- Hangs from a robot's forearm and carries the motor that turns the tool. A link keeps it level. Datum: pivot axis at mid-width; x forward, y up, z to the near side.
- Pivot: two taper bearings with Ø62 outer rings, between |z| = 51 and 80, preloaded 1.2 kN outward; caps on eight M4, Ø89. The forearm's end swings within radius 47.
- Tool axis x = 160. Gearhead under y = −133: Ø100 pilot 6 long, twelve M5 on Ø121. Motor on y = −111: Ø70 spigot, four M6 on Ø90, 80 mm frame, plug on the far side.
- Link pin at (184, 148): Ø20 spigot, 10 long, M8 behind, on a face at z = 86. Link pulls at z = 105, 0.9 kN at rest.
- Air and signal sockets, Ø16, reachable from the far side.
- Cables come out of a gap in the forearm's end. Their last clip stands at x = 77, z = −22 on a face at y = 2, turned 50° to the far side; one M5 holds it, 19 mm from its middle.
- Zero of the tool axis: a gauge on the tool flange has a Ø6 pin, which goes 12 mm deep into the underside at x = 84, z = 0.
- 30 kg load; 200 a year.

The arm has to lift this piece at full reach, so it is an A356 casting with 8 mm side walls, machined at the bearings, the drive and the link pin. Sand casting suits the hollow shape at 200 a year.

Motor and gearhead share one floor 22 mm thick, bored from both faces, with an O-ring groove in each.

The taper bearings push the two ears apart. The rear wall runs up to them, and a 16 × 10 mm bar ties them in front. It starts at x = 57, 10 mm clear of the forearm's end.

The link pulls 27 mm outside the near wall and twists the horn that holds its pin. A rib makes the horn 24 mm thick and runs down into the front wall, with a 12 mm radius where they meet.

The far wall stays low beside the motor, so a hand reaches the plug. Two 16.5 mm holes in it take the sockets.

The part in CadQuery (millimetres):

```python
"""Wrist housing."""

import math
import cadquery as cq


def polar(radius, angle, at=(0, 0)):
    return (at[0] + radius * math.cos(math.radians(angle)), at[1] + radius * math.sin(math.radians(angle)))


def ring(count, circle, start=0):
    """Places spaced evenly on a pitch circle."""
    return [polar(circle / 2, start + 360 * k / count) for k in range(count)]


EYE = "eye"  # in an outline: a circle about that point, not a rounded corner
MID = [(0, 0)]
FRONT_PIN = (184, 148)
J4_AHEAD = 160
DRAFT = 1.2
BREAK = 0.5  # lead-in of bored seats
PITCH = {3: 0.5, 4: 0.7, 5: 0.8, 6: 1, 8: 1.25, 10: 1.5, 12: 1.75}
RUN_OUT = 3
REAM_RUN_OUT = 0.5  # drilled past a reamed hole
POINT = 140
DOWEL = 6
GAUGE_HOLE = 12  # deep, 6 H7: takes the pin of a gauge on the tool flange, which gives the tool axis its zero
CLIP_SCREW = 19
WRIST_MOTOR = dict(frame=80, length=148, flange=8, spigot=70, nose=3, circle=90, bolt=6, shaft=19, reach=35, key=6, rotor=40, end=(6, 16))
PIVOT_BEARING = (35, 62, 18)
FORK = 51
EAR = 80
PIVOT_SCREWS = ring(8, 89)
LINK_BEARING = (20, 42, 12)
LIP = 3
GAP = 4
LINK_SPIGOT_L = 10
LINK_THREAD = 16
CAP_THREAD = 12
UPPER_SEAT = 124
PIN_BOSS_D = 58
LINK_FACE = LINK_BEARING[2] + LIP
UPPER_LINK_Y = UPPER_SEAT - GAP - LINK_FACE
HORN_SEAT = UPPER_LINK_Y - LINK_FACE - GAP
WRIST_HALF, WRIST_WALL, WRIST_BOTTOM, WRIST_PAD_Y, WRIST_PAD, PIVOT_BOSS_D = 78, 8, -133, -111, 84, 100
WRIST_STOCK = 4  # milled off the underside
WRIST_WALL_X, WRIST_WALL_Y = 234, -30  # inner face and top of the front wall
WRIST_FRONT = [(0, 0, 50, EYE), (72, WRIST_BOTTOM - WRIST_STOCK, 6), (244, WRIST_BOTTOM - WRIST_STOCK, 6), (244, -25, 30), (226, 22, 120)]
WRIST_NEAR = [*WRIST_FRONT, (*FRONT_PIN, 39, EYE), (126, 44, 90)]
WRIST_FAR = [*WRIST_FRONT[:3], (244, -10, 19), (116, -10, 24), (84, 47, 30)]  # low beside the motor, so that a hand gets round its plug
WRIST_ROOM = [(-90, -56, 5), (0, -56, 5), (60, -114, 8), (WRIST_WALL_X, -114, 8), (WRIST_WALL_X, WRIST_WALL_Y, 4), (290, WRIST_WALL_Y, 5), (290, 230, 5), (-90, 230, 5)]
EAR_TIE, EAR_LOBES, EAR_LOBE_D = (57, 73, -8, 2), [(3, -49), (52, -3)], 28
HORN_RIB, HORN_T, HORN_BLEND = [(155, 145, 5), (202, 10, 100), (226, -60, 5), (270, -60, 5), (270, 145, 5)], 24, 12
J4_PILOT = (100, 6)
J4_CASE_BOLTS = ring(12, 121, 15)
J4_MOTOR_BOLTS = ring(4, WRIST_MOTOR["circle"], 45)
J4_GAUGE = (-76, 0)
J4_CASE_GROOVE, J4_MOTOR_GROOVE = (103, 108.4, 1.5), (73, 77.2, 1.15)  # for O-rings 103 x 2 and 73 x 1.5
WRIST_SHELF, WRIST_CLIP, WRIST_CLIP_TURN = (68, 100, -8, 2, -2), (77, -22), 50  # on the far wall, for the last clip, whose mouth looks into the forearm's gap
TOOL_OUTLETS = [(190, -32), (190, -68)]
PANEL_HOLE = 16.5


def level(z, way=1):
    """The sketch plane at height z, looking up (way 1) or down; its x is the piece's, so seen from below y is mirrored."""
    return cq.Plane((0, 0, z), (1, 0, 0), (0, 0, way))


def wheels(stops):
    """An outline as arcs (x, y, signed radius, outward angle in, outward angle out); straight lines join them."""
    def outward(a, b):
        ra, rb = (s[2] if EYE in s else 0 for s in (a, b))
        return math.degrees(math.atan2(b[1] - a[1], b[0] - a[0]) - math.acos((ra - rb) / math.dist(a[:2], b[:2])))

    arcs = []
    for before, stop, after in zip(stops[-1:] + stops[:-1], stops, stops[1:] + stops[:1]):
        start, turn = outward(before, stop), (outward(stop, after) - outward(before, stop)) % 360
        if EYE in stop:
            arcs.append((*stop[:3], start, start + turn))
        else:
            turn -= 360 * (turn > 180)
            radius = math.copysign(stop[2], turn)
            arcs.append((*polar(-radius / math.cos(math.radians(turn / 2)), start + turn / 2, stop), radius, start, start + turn))
    return arcs


def outline(stops, plane="XY"):
    """The closed wire round an anticlockwise run of rounded corners (x, y, radius) and eyes."""
    arcs = [[polar(r, angle, (x, y)) for angle in (a, (a + b) / 2, b)] for x, y, r, a, b in wheels(stops)]
    wire = cq.Workplane(plane).moveTo(*arcs[0][0]).threePointArc(*arcs[0][1:])
    for start, middle, end in arcs[1:]:
        wire = wire.lineTo(*start).threePointArc(middle, end)
    return wire.close()


def rectangle(x0, x1, y0, y1, radius):
    return [(x0, y0, radius), (x1, y0, radius), (x1, y1, radius), (x0, y1, radius)]


def slab(stops, height, edge):
    """Half a cast body: widest at the parting z = 0, drafted upward, with rounded edges."""
    return outline(stops).extrude(height, taper=DRAFT).faces(">Z").edges().fillet(edge)


def boss(at, d, foot, top):
    """A round cast boss, d across at its foot and drafted toward its top."""
    height = abs(top - foot)
    return cq.Solid.makeCone(
        d / 2,
        d / 2 - height * math.tan(math.radians(DRAFT)),
        height,
        cq.Vector(*at, foot),
        cq.Vector(0, 0, 1 if top > foot else -1),
    )


def block(x0, x1, y0, y1, z0, z1):
    return cq.Workplane("XY", origin=(x0, y0, z0)).box(x1 - x0, y1 - y0, z1 - z0, centered=False)


def sink(face, places, corners):
    """Cutters for holes of one half section (radius, depth) in a face."""
    tool = (
        cq.Workplane("XZ")
        .polyline([(0, 0), *[(r, -depth) for r, depth in corners]])
        .close()
        .revolve(360, (0, 0, 0), (0, 1, 0))
        .val()
    )
    return cq.Workplane(face).pushPoints(places).eachpoint(lambda loc: tool.moved(loc), True)


def hole(face, places, d, depth):
    return sink(face, places, [(d / 2, 0), (d / 2, depth), (0, depth)])


def seat(face, places, d, depth):
    """A bored seat, H7, with its lead-in."""
    return sink(face, places, [(d / 2 + BREAK, 0), (d / 2, BREAK), (d / 2, depth), (0, depth)])


def tap_drill(size):
    return round(size - PITCH[size] + 0.01, 1)


def tapped(face, places, size, depth):
    """A blind thread, with the drilled run-out under it."""
    core, floor = tap_drill(size) / 2, depth + RUN_OUT * PITCH[size]
    return sink(face, places, [(size / 2, 0), (size / 2, depth), (core, depth), (core, floor), (0, floor + core / math.tan(math.radians(POINT / 2)))])


def reamed(face, places, depth, d=DOWEL):
    """A blind hole to H7, with the drilled run-out under it."""
    core, floor = d / 2 - 0.1, depth + REAM_RUN_OUT
    return sink(face, places, [(d / 2, 0), (d / 2, depth), (core, depth), (core, floor), (0, floor + core / math.tan(math.radians(POINT / 2)))])


def face_groove(face, inner, outer, depth):
    return cq.Workplane(face).circle(outer / 2).circle(inner / 2).extrude(-depth)


WRIST_UNDER = cq.Plane((J4_AHEAD, WRIST_BOTTOM, 0), (1, 0, 0), (0, -1, 0))
WRIST_TOP = cq.Plane((J4_AHEAD, WRIST_PAD_Y, 0), (1, 0, 0), (0, 1, 0))
SHELF = cq.Plane(
    (WRIST_CLIP[0], WRIST_SHELF[3], WRIST_CLIP[1]),
    (math.sin(math.radians(WRIST_CLIP_TURN)), 0, math.cos(math.radians(WRIST_CLIP_TURN))),
    (0, 1, 0),
)


def wrist_skin():
    skin = slab(WRIST_NEAR, WRIST_HALF, 4).union(slab(WRIST_FAR, WRIST_HALF, 4).mirror("XY"))
    for way in (1, -1):
        skin = skin.union(boss((0, 0), PIVOT_BOSS_D - 2, way * (WRIST_HALF - 6), way * EAR))
    return skin.union(boss(FRONT_PIN, PIN_BOSS_D, WRIST_HALF - 1, HORN_SEAT))


def wrist_room():
    inside = WRIST_HALF - WRIST_WALL
    room = outline(WRIST_ROOM).extrude(inside, both=True).faces("|Z").edges().fillet(3)
    for way in (1, -1):
        room = room.cut(boss((0, 0), PIVOT_BOSS_D - 3, way * inside, way * FORK))
        for at in EAR_LOBES:
            room = room.cut(boss(at, EAR_LOBE_D, way * WRIST_HALF, way * FORK))
    room = room.cut(outline(rectangle(*EAR_TIE, 3)).extrude(WRIST_HALF, both=True))
    room = room.cut(boss(FRONT_PIN, 40, inside, HORN_SEAT - 34))
    room = room.cut(slab(HORN_RIB, HORN_T, 3).mirror("XY").translate((0, 0, WRIST_HALF)))

    y, z = WRIST_WALL_Y + HORN_BLEND, WRIST_HALF - HORN_T - HORN_BLEND
    blend = (
        cq.Workplane("YZ", origin=(WRIST_WALL_X, 0, 0))
        .moveTo(y - HORN_BLEND, z)
        .threePointArc(polar(HORN_BLEND, 135, (y, z)), (y, z + HORN_BLEND))
        .lineTo(y, z + 2 * HORN_BLEND)
        .lineTo(y - 2 * HORN_BLEND, z + 2 * HORN_BLEND)
        .lineTo(y - 2 * HORN_BLEND, z)
        .close()
        .extrude(2 * HORN_BLEND)
    )
    room = room.cut(blend)
    room = room.cut(block(*WRIST_SHELF[:4], -WRIST_HALF, WRIST_SHELF[4]))
    pad = rectangle(-WRIST_PAD / 2, WRIST_PAD / 2, -WRIST_PAD / 2, WRIST_PAD / 2, 6)
    return room.cut(outline(pad, WRIST_TOP).extrude(-10))


wrist = wrist_skin().cut(wrist_room())
wrist = wrist.cut(block(0, 300, WRIST_BOTTOM - 2 * WRIST_STOCK, WRIST_BOTTOM, -100, 100))

# Both ears take seal, bearing, shim and cap; their bores are in line within 0.02.
for way in (1, -1):
    ear = level(way * EAR, way)
    wrist = wrist.cut(seat(ear, MID, PIVOT_BEARING[1], EAR - FORK + 1))
    wrist = wrist.cut(tapped(ear, PIVOT_SCREWS, 4, CAP_THREAD))

wrist = (
    wrist
    # Takes a link pin's spigot and its screw.
    .cut(seat(level(HORN_SEAT), [FRONT_PIN], LINK_BEARING[0], LINK_SPIGOT_L))
    .cut(tapped(level(HORN_SEAT - LINK_SPIGOT_L), [FRONT_PIN], 8, LINK_THREAD))
    .cut(seat(WRIST_UNDER, MID, *J4_PILOT))
    .cut(tapped(WRIST_UNDER, J4_CASE_BOLTS, 5, 11))
    .cut(seat(WRIST_TOP, MID, WRIST_MOTOR["spigot"], WRIST_PAD_Y - WRIST_BOTTOM))
    .cut(hole(WRIST_TOP, J4_MOTOR_BOLTS, 6, WRIST_PAD_Y - WRIST_BOTTOM - J4_PILOT[1]))
    .cut(face_groove(WRIST_UNDER, *J4_CASE_GROOVE))
    .cut(face_groove(WRIST_TOP, *J4_MOTOR_GROOVE))
    .cut(reamed(WRIST_UNDER, [J4_GAUGE], GAUGE_HOLE))
    .cut(hole(SHELF, [(CLIP_SCREW, 0)], 5, WRIST_SHELF[3] - WRIST_SHELF[2]))
    .cut(hole(level(WRIST_WALL - WRIST_HALF), TOOL_OUTLETS, PANEL_HOLE, WRIST_WALL))
)

result = wrist
```
